- Latches a handheld pipette upright in a robot's holder and lets it go at the press of a thumb, with no more than 20 N.
- Datum: middle of the pipette's nose, at its ledges. "Behind" is towards the holder.
- Pipette: shoulder 54 mm wide and 17 mm thick, its top 79 mm up, under a 22 mm neck. It arrives leaning forward and is swung back upright, which must latch it.
- Pivot: a 3 mm pin, 17 mm behind and 84 mm up, between cheeks 40.6 mm apart. A floor 5.5 mm below the pin serves as stop; 12° of swing is available.
- Two springs on the pin, 5.6 mm across, lie 7 to 13 mm from the middle on each side. Together they close the latch with 118 N mm at rest and 176 N mm after 12°.
- Two pads push the pipette forward, 52 mm up, with up to 10 N each.
- The arm behind ends 73 mm up.
- Soap, 70% alcohol, 5 to 40 °C. 400 a year.

A rocker does both jobs: two prongs in front hold the shoulder, and a pad behind takes the thumb. The pad's shallow dish is centred 14.5 mm from the pin, so release takes 118 / 14.5 = 8 N, rising to 176 / 14.5 = 12 N.

The prongs leave 30 mm for the 22 mm neck and measure 51 mm outside, within the shoulder. Their barbs hook 2.5 mm over its front edge. Ramps of 30° ahead of them let the arriving shoulder lift the rocker by itself. The full swing raises the barbs by about 26.5 x sin 12° = 5.5 mm, enough to let go.

The pads push the shoulder against the barbs with up to 20 x 52 / 76.5 = 13.6 N. Acting 7.5 mm below the pin, that opens with 102 N mm, less than the springs' 118. The barbs' 14° undercut adds nothing to this: the shoulder's upright front meets only their lower edges and pushes them straight forward. The latch relies on the springs, with 16 N mm to spare.

Acetal turns on the steel pin without grease, slides easily over the pipette and stands alcohol. At 400 a year I mill it rather than pay for a mould.

The part in build123d (millimetres):

```python
"""Gripper, drawn level with its origin on the pin's axis, x forward and z up; at rest its prongs point 4 degrees down."""

from math import radians, tan
from build123d import *

BEVEL = 0.5
ROCKER_X = -17
ROCKER_W = 40
ROCKER_PIN = 3
ROCKER_TOP, ROCKER_UNDER, PAD_L, PRONG_X, PRONG_W, FORK_W = 4.5, 5, 28, (10, 38), 51, 30
BARB_X, BARB_Z, BARB_LAND, RAMP, DISH_X, DISH_R, DISH_DEEP = 26.5, (-6, -3.5), 1, 30, -14.5, 42, 1.2
TOE, ROOT_Z, BELLY_X = 7, -1, (12.5, 18)
UNDERCUT = 14
COIL_Y = (12.5, -7.5)
FORE = (0, -1, 0)
CUT = Mode.SUBTRACT
BELOW = (Align.CENTER, Align.CENTER, Align.MAX)


def facing(way, *points):
    """Places at the points, each with its z along the way."""
    return [Plane(point, z_dir=way).location for point in points]


def about(middle, size):
    return middle - size / 2, middle + size / 2


def outline(*corners):
    """A face through corners (u, v) or (u, v, radius)."""
    with BuildSketch(mode=Mode.PRIVATE) as sketch:
        points = [corner[:2] for corner in corners]
        clockwise = Face(Wire.make_polygon(points)).normal_at().Z < 0
        Polygon(points[::-1] if clockwise else points, align=None)
        for u, v, radius in (corner for corner in corners if len(corner) == 3):
            fillet(sketch.vertices().sort_by_distance((u, v, 0))[0], radius)
    return sketch.sketch


def panel(u, v, radius):
    return outline((u[0], v[0], radius), (u[1], v[0], radius), (u[1], v[1], radius), (u[0], v[1], radius))


def prism(face, span, plane=Plane.XY, taper=0, mode=Mode.ADD):
    return extrude(plane.offset(span[0]) * face, span[1] - span[0], taper=taper, mode=mode)


def drilled(places, d, depth):
    with Locations(*places):
        Cylinder(d / 2, depth, align=BELOW, mode=CUT)


def rim(shape, axis=Axis.Z, end=-1):
    return shape.edges().group_by(axis)[end]


(root, tip), (barb, under), fork = PRONG_X, BARB_Z, 1.5 - ROCKER_X
with BuildPart() as gripper:
    with BuildSketch(Plane.XY.offset(barb)) as plan:
        SlotCenterPoint((root / 4, 0), (ROCKER_W / 2 - PAD_L, 0), ROCKER_W)
        add(panel(PRONG_X, about(0, PRONG_W), 2))
        SlotCenterPoint((tip, 0), (fork, 0), FORK_W, mode=CUT)
        fillet([v for v in plan.vertices() if abs(v.Y) < ROCKER_W / 2 + 1 and round(v.X, 3) in PRONG_X], 2.5)
    extrude(amount=ROCKER_TOP - barb)
    chamfer(rim(gripper), BEVEL)
    ramp = (tip - BARB_X - BARB_LAND) * tan(radians(RAMP))
    # The prongs are relieved at the root, so that a lifted pipette carries the barbs up with it
    belly = outline((-PAD_L, barb), (-PAD_L, -ROCKER_UNDER), (TOE, -ROCKER_UNDER), (TOE, ROOT_Z), (BELLY_X[0], ROOT_Z), (BELLY_X[1], under),
                    (BARB_X, under), (BARB_X - (under - barb) * tan(radians(UNDERCUT)), barb))
    prism(belly, about(0, PRONG_W), Plane.XZ, mode=CUT)
    prism(outline((BARB_X + BARB_LAND, barb), (tip, barb), (tip, barb + ramp)), about(0, PRONG_W), Plane.XZ, mode=CUT)
    with Locations((DISH_X, 0, ROCKER_TOP + DISH_R - DISH_DEEP)):
        Sphere(DISH_R, rotation=(90, 0, 0), mode=CUT)
    for y in COIL_Y:  # spring pockets
        prism(panel((-11, 3.6), (y - 7, y + 2), 2.5), (barb, 3), mode=CUT)
    drilled(facing(FORE, (0, -ROCKER_W / 2, 0)), ROCKER_PIN + 0.1, ROCKER_W)

result = gripper.part
```
